Inside a front corner of a robot's welded column, a post has to back one of the two lift rails. The column is 3,155 mm high between foot disc and head, and the post stands against the inner face of the side wall. The rail's line runs 37 mm from that face. Its 39 M8 screws stand at 80 mm pitch, the first 59 mm above the foot disc. Between rail and post lie welded strips, 6 mm thick once their seats are milled, and the screws reach 12 mm beyond them. A guide block 112 mm long pulls forward on the rail with up to 10 kN, anywhere along the height. Sixty such posts are needed a year.

I weld the post to the wall along one edge. It is pulled 37 mm away from there, so it bends like a shelf. If the pull spreads over 112 + 2 × 37 = 186 mm, a 20 mm thickness sees 10,000 × 37 / (186 × 20² / 6) = 30 MPa. That is low for S235.

The same 20 mm holds the screws' 12 mm of thread with room to spare, so the holes can go right through and the tap needs no blind bottom. They are cut through the strips after welding, which keeps them in line with the milled seats.

Flat bar of 60 × 20 needs only sawing to length. The row of threads lies 7 mm off its middle, toward the free edge, and leaves 19 mm of steel there.

The model, in CadQuery:

```python
"""Near rail post."""

import cadquery as cq

SKIM = 0.5  # what comes off a seat after welding
FLOOR_T = 30
RING_H = 155
PEDESTAL_T = 36
PEDESTAL_Z = FLOOR_T + RING_H
TURN_Z = PEDESTAL_Z + PEDESTAL_T
TURN_CASE_H = 115
TABLE_T = 30 - SKIM
TABLE_SPOT = 1
TABLE_Z = TURN_Z + TURN_CASE_H - TABLE_SPOT
DISC_T = 25
DISC_SEAT = 4.5
DISC_Z = TABLE_Z + TABLE_T
DECK = DISC_Z - DISC_SEAT + DISC_T
COL_Y = 188
WALL_T = 8
HEAD_Z = 3540
COL_L = HEAD_Z - DECK
IN_Y = COL_Y - WALL_T
POST_T = 20
POST_W = 60
POST_Y = IN_Y - POST_W
RAIL_35 = dict(w=34, h=29, waist=25, pitch=80, hole=9, head=14, sink=12, top=55, gap=7.5, block=70, long=112, steel=80, bx=50, by=50, screw=8, deep=12)
RAIL_Y, RAIL_Z, RAIL_L, RAIL_HOLES = 143, DECK + 4, 3150, 39  # they run the column's whole height, to guide the bellows too
RAIL_SCREW_Z = [RAIL_Z + RAIL_L / 2 + (k - RAIL_HOLES // 2) * RAIL_35["pitch"] for k in range(RAIL_HOLES)]

POST_RAIL = POST_Y + POST_W / 2 - RAIL_Y


def make_far_rail_post():
    """Its front lies on z = 0; y runs up the column."""
    return (
        cq.Workplane("XY")
        .moveTo(0, COL_L / 2)
        .rect(POST_W, COL_L)
        .extrude(-POST_T)
        .pushPoints([(POST_RAIL, z - DECK) for z in RAIL_SCREW_Z])
        .circle(8 / 2)
        .cutBlind(-POST_T)
    )


result = make_far_rail_post().mirror("YZ")
```
